We need a seal for the service hatch on top of a spraying drone. Under the hatch lies the main power board, so rain and chemical mist must stay out, and the hatch is opened for repairs.

Take the centre of the opening as datum. The opening is 136 x 94 mm with 8 mm corners, in a flat plastic deck. The hatch is a flat moulded plate, 174 x 126 mm. Feet 7 mm across hold it 1.0 mm above the deck at its eight screws, which stand at (±80, ±23) and (±32, ±58). The screws reach 6 mm into bosses under the deck, whose holes run right through, 9 mm deep, into the frame. The seal must stay on the deck when the hatch comes off. One a drone, 10,000 a year.

The feet fix the gap at 1.0 mm, so thickness sets the squeeze. I take 1.5 mm closed-cell EPDM foam, which closes by a third and doesn't soak up water as open-cell foam would. That is soft enough for small screws in a thin plastic plate, where solid rubber would bow the hatch between them.

The ring is 5 mm wide. Its inner edge stands 1 mm back from the opening, so a slight misplacement doesn't leave foam hanging over the edge. Its outer edge measures 148 x 106 mm and passes 1.5 mm inside the nearest feet, so the screws stay outside the seal. As drawn, that leaves a way in: their holes open into the frame, and water can creep down the threads past the ring. Before the deck is moulded, the holes must be made blind, 7.5 mm deep. That clears the 6 mm of screw and leaves a 1.5 mm floor in the boss, and the screws then need no sealing of their own.

A flat ring of one thickness is die-cut from sheet. Adhesive film on one face keeps it on the deck.

The part in OpenSCAD (millimetres):

```openscad
// Hatch gasket, drawn unsqueezed. The centre of the opening lies at x = 0, y = -205; z = 0 is the deck.

$fn = 96;

HATCH_PORT = [-68, 68, -252, -158];  // x0, x1, y0, y1
HATCH_BAND = [-6, -1];               // insets of the outer and inner edges
port_r = 8;
thickness = 1.5;
eps = 0.01;

// Rectangle with round corners, its sides moved in by inset.
module outline(x0, x1, y0, y1, r, inset = 0) {
    offset(r = r - inset)
        offset(delta = -r)
            translate([x0, y0])
                square([x1 - x0, y1 - y0]);
}

module hatch_outline(inset) {
    outline(HATCH_PORT[0], HATCH_PORT[1], HATCH_PORT[2], HATCH_PORT[3], port_r, inset);
}

module gasket() {
    difference() {
        linear_extrude(height = thickness)
            hatch_outline(HATCH_BAND[0]);
        translate([0, 0, -eps])
            linear_extrude(height = thickness + 2 * eps)
                hatch_outline(HATCH_BAND[1]);
    }
}

gasket();
```
